Design the piece that joins a door closer's arm to its shaft. The shaft ends in a 9 mm square, 8 mm long, with corners on an 11.5 mm circle. Take the shaft's end face as datum. The arm is a flat S355 bar, 21 mm wide and 5 mm thick, with a 7.5 mm eye and its underside 3 mm above the datum. It lies along the square's diagonal, to suit doors of both hands. An M4 screw with a 7 mm head, 4 mm high, goes down through the eye into the shaft, and must clamp this piece without standing above the arm. Below, the piece turns inside a fixed ring of 16 mm bore, whose rim lies 6.6 mm and floor 8.2 mm under the datum. A slam puts 36 N m of torque on it, and 1,220 N along the arm acting 29 mm above the arm's underside. Volume: 200,000 a year.

A square socket in a thick round piece is a cold-heading job at this volume, since the punch forms it without cutting. The piece is 16MnCr5, stronger than plain heading wire; I leave it work-hardened and unquenched, because it has to be welded to the arm.

The socket is 9.06 mm square and 7.5 mm deep, with 1 mm corner radii that still clear the shaft's corners. A 1.5 mm web above it rests on the shaft's end, and the screw clamps that web through a 4.3 mm hole. The screw's head lies in a 7.5 mm recess that continues the arm's eye.

The 15.4 mm neck turns inside the 16 mm ring and stops 0.7 mm above its floor. Over it a 21 mm disc matches the arm's width. On the disc stands a ring 0.6 mm high on a 17 mm mean diameter, the projection for a single resistance weld. If 1.6 mm of its 2 mm width at the root welds, 36 N m gives about 50 MPa of shear and the arm's pull about 95 MPa of bending. The welding jig must hold the socket's diagonal along the arm, with the flats at 45 degrees to it.

The weld sets the ring down by 0.4 to 0.6 mm, and the disc is 4.8 mm thick to make up for it: the arm ends 2.9 to 3.1 mm above the datum. A 4.3 mm disc would reach 3 mm only with the ring at its full height, and would leave the welded arm at 2.4 to 2.6 mm.

The part in CadQuery (millimetres):

```python
"""Hub. The ring on top is the projection for the weld; it is drawn as headed, before the weld sets it down.

z = 0 is the neck's lower end, 7.5 mm under the shaft's end face. PINION_END, ARM_Z and HUB_Z are heights from the axis of the closer's bore.
"""

import cadquery as cq

PINION_END = 33
SQUARE = 9
ARM_W = 21
ARM_Z = 36
ARM_HOLE = 7.5
HUB_H, HUB_DISC, HUB_NECK, WELD_H = 10.4, 4.8, 15.4, 0.6
WELD_SET = 0.5  # the weld sets the ring down by 0.4 to 0.6
SOCKET, SOCKET_R, HUB_WEB, HUB_HOLE, WELD_D, WELD_TIP = SQUARE + 0.06, 1, 1.5, 4.3, 17, 0.8
HUB_Z = ARM_Z - (WELD_H - WELD_SET) - HUB_H
SOCKET_DEPTH = PINION_END - HUB_Z


def turned(profile):
    """A round body about the Z axis, from (diameter, height) corners."""
    return (
        cq.Workplane("XZ")
        .polyline([(d / 2, z) for d, z in profile])
        .close()
        .revolve(360, (0, 0), (0, 1))
    )


HUB_PROFILE = [(HUB_NECK, 0), (HUB_NECK, HUB_H - HUB_DISC - 0.8), (HUB_NECK + 1.6, HUB_H - HUB_DISC), (ARM_W - 1, HUB_H - HUB_DISC),
               (ARM_W, HUB_H - HUB_DISC + 0.5), (ARM_W, HUB_H - 0.4), (ARM_W - 0.8, HUB_H),
               (WELD_D + WELD_TIP + 2 * WELD_H, HUB_H), (WELD_D + WELD_TIP, HUB_H + WELD_H),
               (WELD_D - WELD_TIP, HUB_H + WELD_H), (WELD_D - WELD_TIP - 2 * WELD_H, HUB_H),
               (ARM_HOLE, HUB_H), (ARM_HOLE, SOCKET_DEPTH + HUB_WEB), (0, SOCKET_DEPTH + HUB_WEB)]

socket = cq.Workplane("XY").rect(SOCKET, SOCKET).extrude(SOCKET_DEPTH).edges("|Z").fillet(SOCKET_R)

hub = (
    turned([(0, 0), *HUB_PROFILE])
    .cut(socket)
    .faces("<Z")
    .workplane(origin=(0, 0, 0))
    .hole(HUB_HOLE)
)

result = hub
```
